People turn this knob half a turn with soapy fingers to choose between two shower outlets, and should see which is chosen. Measure everything outward from the valve body's front face, 26 mm across.

A hexagon, 19.4 mm over its corners, stands out 4.5 mm round the spindle and must be hidden. The brass spindle is 8 mm across and ends at 16 mm. From 5 mm on it has two flats, 5 mm apart, and its end has an M3 thread 7 mm deep. One outlet leads up and the other down, and the flats stand upright at both stops.

A separate trim plug closes the front: 9.6 mm across, reaching 3.8 mm behind the knob's face, held by an O-ring 1.8 mm behind that face which measures 10.34 mm before it is squeezed.

The hand may put 2 N m on the knob at its stops. The body is bright chrome. Yearly need: 40,000.

The knob is moulded in ABS and chromed. It continues the body's 26 mm round, and a fin reaching 18 mm from the axis gives soapy fingers a lever and points to the chosen outlet. The two flats would also let the knob go on half a turn wrong, so it must be put on with the fin toward the outlet that is open.

Inside it is hollow with walls of about 2.4 mm, so the skirt covers the hexagon and starts 0.3 mm off the body. The fin's flanks thin to 1.9 mm and its tip is 4 mm thick, so the flanks freeze first and the tip can sink under the chrome. The gate must therefore sit on the tip's rear face, out of sight and clear of the body, and be thick enough to pack the tip until no sink shows. A central boss takes the spindle in a socket with two flats. At 2 N m the flats press on the plastic with about 15 MPa on average. An M3 screw clamps through a 2.5 mm floor.

The trim plug's seat is 9.81 mm where the ring sits, which squeezes the 10.34 mm ring enough to hold it. A square edge would catch the ring, so the mouth opens at 20 degrees over 0.9 mm, to 10.49 mm, and both edges are rounded 0.2 mm. All of this opens forward along the pull and needs no slide.

The part in CadQuery (millimetres):

```python
"""Diverter knob. z = 0 lies 30 mm behind the valve body's front face, and +Z points outward."""

from math import radians, tan
import cadquery as cq

DRAFT = 0.6
WALL = 2.4
BARREL_D = 26
BARREL_FRONT = -28
FLOOR_Y = 2
CHAMBER = FLOOR_Y - BARREL_FRONT
STEM_D, STEM_END, STEM_FLATS, FLAT_START = 8, 46, 5, 35
KNOB_END, KNOB_FIN, KNOB_FLOOR = 56, 18, 48.5
CAP_D = 9.6
CAP_FOOT = -3.8
CAP_BORE, CAP_LEAD, CAP_LEAD_ANGLE, CAP_LEAD_R = CAP_D + 0.25, 0.9, 20, 0.2
SEAM = 0.3


def taper(length, draft=DRAFT):
    """What a drafted face leans in over a length."""
    return abs(length) * tan(radians(draft))


def turned(points):
    """Revolves a half section of (radius, height) points about the Z axis."""
    return cq.Workplane("XZ").polyline(points).close().revolve(360, (0, 0, 0), (0, 1, 0))


def peg(d, start, end, draft=0):
    """A round boss or hole that is d across at its start and narrows by the draft."""
    return turned([(0, start), (d / 2, start), (d / 2 - taper(end - start, draft), end), (0, end)])


def finned(d, tip, tip_width, flank):
    """A knob's outline: a circle with a fin along +y."""
    spread = tip_width / 2 + taper(tip - d / 4, flank)
    points = [(-spread, d / 4), (spread, d / 4), (tip_width / 2, tip), (-tip_width / 2, tip)]
    return (
        cq.Sketch()
        .polygon(points + points[:1])
        .vertices(">Y")
        .fillet(tip_width * 0.35)
        .reset()
        .circle(d / 2)
        .clean()
    )


start = CHAMBER + SEAM
knob = (
    cq.Workplane("XY", origin=(0, 0, start))
    .placeSketch(finned(BARREL_D, KNOB_FIN, 2.6, 25))
    .extrude(KNOB_END - start, taper=DRAFT)
    .faces(">Z")
    .edges()
    .fillet(0.5)
)
cavity = (
    cq.Workplane("XY", origin=(0, 0, start))
    .placeSketch(finned(BARREL_D - 2 * WALL, KNOB_FIN - 4, 2.4, 15))
    .extrude(KNOB_END - WALL - start, taper=DRAFT)
)
knob = knob.cut(cavity).union(peg(CAP_D + 4, KNOB_END - WALL, FLAT_START + 0.5, 1))

stem_section = cq.Sketch().circle(STEM_D / 2 + 0.22).rect(STEM_FLATS + 0.44, BARREL_D, mode="i")
stem = (
    cq.Workplane("XY", origin=(0, 0, FLAT_START))
    .placeSketch(stem_section)
    .extrude(STEM_END - FLAT_START, taper=DRAFT)
)
knob = (
    knob.cut(stem)
    .cut(peg(3.4, STEM_END, KNOB_END))
    .cut(peg(CAP_D - 1.4, KNOB_END, KNOB_FLOOR, 1))
)

# The cap's seat, with a rounded lead-in for its O-ring
throat, foot = [(CAP_BORE / 2 - taper(z), KNOB_END + z) for z in (-CAP_LEAD, CAP_FOOT)]
seat = turned(
    [(0, KNOB_END), (throat[0] + taper(CAP_LEAD, CAP_LEAD_ANGLE), KNOB_END), throat, foot, (0, foot[1])]
)
lead_in = cq.selectors.BoxSelector(
    (-CAP_D, -CAP_D, KNOB_END - CAP_LEAD - 0.1), (CAP_D, CAP_D, KNOB_END + 0.1), boundingbox=True
)
knob = (
    knob.cut(seat)
    .edges("%CIRCLE")
    .edges(lead_in)
    .fillet(CAP_LEAD_R)
)

result = knob
```
